Six power transistors on a robot joint's circuit board give off about 4.5 W, which must reach the flat rear face of the motor casing, 84 across and 25 mm below the board. Taking the motor's axis as centre and the middle of the transistor row as 0°, the row needs a contact area 35 long and 8 wide at a radius of 38.5, through a soft pad 1 thick that should be squeezed by 0.2; the board can also take an M3 screw at a radius of 46.5. The casing has M3 threads at ±33° on a 76 circle; a brake 68 across stands inside, the housing is 106 in bore, a lead hole 8 wide lies at −45° on a 36 radius, and a 5 mm hexagon pillar stands at +45° on a 38 radius. 1,800 are wanted yearly.

A solid block is the shortest path for the heat. It stands 24.2 high, 35 wide and about 15 deep, so it adds roughly 0.024 / (167 x 0.00054) = 0.3 K/W. The pad adds 0.0008 / (5 x 0.00028) = 0.6 K/W, so the two cost only about 4 K at 4.5 W. Only the inner 7 mm of the block's depth stands on the casing, and the rest overhangs it. If that rest carried no heat at all, the block would add 0.024 / (167 x 0.00025) = 0.6 K/W, and the two would cost about 5 K.

The part is a sector of a ring, 69 to 100 across. That clears the brake by 0.5 and the housing by 3. It spans 76°, which stops just short of the lead hole and the pillar. Outside the block it drops to ears 3 thick for the two M3 screws, so short screws do.

A 6.5 mm boss rises 0.8 above the block and carries the board. It sets the pad's squeeze whatever the screw's torque, and has an M3 thread 8 deep.

6061-T6 bar conducts well and mills easily: one set-up for the form, then the part is turned over and faced to height.

CAD program (CadQuery, mm):

```python
"""Heat sink. It stands round the brake, screwed to the motor casing on heat paste. Its boss carries the board, and sets the squeeze of the pad."""

from math import cos, radians, sin
import cadquery as cq

SCREW = 3
PITCH = 0.5
CLEARANCE = 3.4
PILLAR, PILLAR_CIRCLE = 25, 76
SINK_BORE, SINK_D, SINK_ARC, SINK_WIDTH, SINK_EAR, SINK_SCREW_ANGLE, SINK_BOSS, SINK_BOSS_R = 69, 100, 76, 35, 3, 33, 6.5, 46.5
GAP_PAD = 1
GAP_PAD_SQUEEZE = 0.2
SINK_TOP = PILLAR - GAP_PAD + GAP_PAD_SQUEEZE
SINK_POST = (SINK_BOSS_R, 0, PILLAR)
TAP_DEPTH = 8

across, up = cos(radians(SINK_ARC / 2)), sin(radians(SINK_ARC / 2))
outer, inner = SINK_D / 2, SINK_BORE / 2

part = (
    cq.Workplane("XY")
    .moveTo(outer * across, -outer * up)
    .threePointArc((outer, 0), (outer * across, outer * up))
    .lineTo(inner * across, inner * up)
    .threePointArc((inner, 0), (inner * across, -inner * up))
    .close()
    .extrude(SINK_TOP)
    .edges("|Z")
    .fillet(1.5)
)

above_ears = (
    cq.Workplane("XY", origin=(0, 0, SINK_EAR))
    .pushPoints([(0, -SINK_WIDTH), (0, SINK_WIDTH)])
    .rect(SINK_D, SINK_WIDTH)
    .extrude(SINK_TOP)
)
boss = cq.Workplane("XY", origin=SINK_POST).circle(SINK_BOSS / 2).extrude(-GAP_PAD)

ear_holes = (
    cq.Workplane("XY")
    .polarArray(PILLAR_CIRCLE / 2, -SINK_SCREW_ANGLE, 2 * SINK_SCREW_ANGLE, 2)
    .circle(CLEARANCE / 2)
    .extrude(SINK_EAR)
)
thread = cq.Workplane("XY", origin=SINK_POST).circle(SCREW / 2).extrude(-TAP_DEPTH)
first_drill = (
    cq.Workplane("XY", origin=SINK_POST)
    .circle((SCREW - PITCH) / 2)
    .extrude(-(TAP_DEPTH + 3 * PITCH))
)

result = part.cut(above_ears).union(boss).cut(ear_holes).cut(thread).cut(first_drill)
```
